- Job: carry the guide rail from which a lifting carriage takes its straightness, on the front of a square steel column.
- Datum: the rail's middle; x along it, y across.
- Rail: 1,840 long, 20 wide, 31 holes for M5 screws every 60 mm. The screws reach 7 mm below its foot.
- The rail's inner side (y = −10) must be held to a straight line. Its blocks pass 4.6 mm above the foot plane.
- Column: wall 5 mm, flat from y = −125 to +5, then a corner of radius 10. It bows up to 1.5 mm, is already coated except for a bare strip under the rail, and bows about 1 mm more if welded along one wall.
- The rail's foot plane lies 8.5 mm before the column's face.
- End stops stand on the same plane from x = ±930 to ±970, with M6 screws at ±948 and ±962.
- Load: about 700 N pull or push per block, 100 N sideways.
- 40 a year, indoors, in paper dust.

The rail needs a flat plane on a tube that is neither flat nor weldable at this stage. I take 8 mm bright flat bar, S235, sawn to 1,940 mm so that both stops stand on it. It is finished at 7.5 mm by grinding on the column, which leaves 1 mm on average beneath for a bedding resin; from 0.25 to 1.75 mm thick, it takes up the 1.5 mm of bow. 7.5 mm also holds the rail screws' 7 mm of thread.

Sixteen countersunk M5 holes fix the bar to the column. They lie midway between the rail's threads, the last one at each end just past the rail, and their mouths, cut to 13 mm in the 8 mm bar and 12 mm wide once it is ground, sink the heads below the surface. Four reamed holes at x = ±270 and ±810, y = −12, take 4 mm press-fit dowels that touch the rail's inner side.

The bar is 30 mm wide but off centre: 18 mm inward, which leaves 4 mm of steel beside the dowels, and 12 mm outward, where the column's corner falls away.

The model, in build123d:

```python
"""Datum rail seat."""

from build123d import *

CLEAR = {3: 3.4, 4: 4.5, 5: 5.5, 6: 6.6, 8: 9, 10: 11, 16: 18}  # ISO 273 clearance holes
LEAD_IN = 0.5  # chamfer on bores and pins
RAIL_W = 20
RAIL_PITCH = 60
RAIL_HOLES = 31
SEAT_L, SEAT_W, SEAT_BAR = 1940, 30, 8
SEAT_T = SEAT_BAR - 0.5  # once ground on the column; the holes are drawn as they are then
SEAT_SCREWS, SEAT_SINK = [end * (1.5 + 2 * k) * RAIL_PITCH for end in (-1, 1) for k in range(8)], 12  # between the rail's screws, sunk under it
SEAT_INNER = -18  # from the rail's middle to the seat's inner edge
RAIL_PIN = 4
RAIL_PIN_PITCH = 540
DOWEL_PRESS = 0.03
RAIL_PINS = [((k - 1.5) * RAIL_PIN_PITCH, -(RAIL_W + RAIL_PIN) / 2) for k in range(4)]
STOP_FOOT = 40
STOP_SCREW_AT = (18, 32)
STOP_AT = SEAT_L / 2 - STOP_FOOT  # from the rail's middle to the face that carries a buffer
RAIL_SCREWS = [(k - (RAIL_HOLES - 1) / 2) * RAIL_PITCH for k in range(RAIL_HOLES)]
STOP_SCREWS = [end * (STOP_AT + u) for end in (1, -1) for u in STOP_SCREW_AT]
UP = (0, 0, 1)
HANGING = (Align.CENTER, Align.CENTER, Align.MAX)


def at(origin, z_dir=UP, x_dir=None):
    return Location(Plane(origin=origin, x_dir=x_dir, z_dir=z_dir))


def bore(points, way, d, depth):
    """Plain holes that start at points on the face which looks along way."""
    with Locations(*[at(p, way) for p in points]):
        Cylinder(d / 2, depth, align=HANGING, mode=Mode.SUBTRACT)


def lead_in(points, way, d):
    with Locations(*[at(p, way) for p in points]):
        Cone(d / 2, d / 2 + LEAD_IN, LEAD_IN, align=HANGING, mode=Mode.SUBTRACT)


def on(z, points):
    return [(x, y, z) for x, y in points]


def slab(x, y, z, mode=Mode.ADD):
    """A box between two values on each axis."""
    with Locations((sum(x) / 2, sum(y) / 2, sum(z) / 2)):
        Box(abs(x[1] - x[0]), abs(y[1] - y[0]), abs(z[1] - z[0]), mode=mode)


def make_rail_seat():
    """About the rail's middle; the stop brackets sit on its ends."""
    with BuildPart() as seat:
        slab((-SEAT_L / 2, SEAT_L / 2), (SEAT_INNER, SEAT_INNER + SEAT_W), (0, SEAT_T))
        bore([(u, 0, SEAT_T) for u in RAIL_SCREWS], UP, 5, SEAT_T)
        bore([(u, 0, SEAT_T) for u in STOP_SCREWS], UP, 6, SEAT_T)
        with Locations(*[(u, 0, SEAT_T) for u in SEAT_SCREWS]):
            CounterSinkHole(CLEAR[5] / 2, SEAT_SINK / 2, counter_sink_angle=90)
    return seat.part


blank = make_rail_seat()
with BuildPart() as seat:
    add(blank)
    bore(on(SEAT_T, RAIL_PINS), UP, RAIL_PIN - DOWEL_PRESS, SEAT_T)
    lead_in(on(SEAT_T, RAIL_PINS), UP, RAIL_PIN)

result = seat.part
```
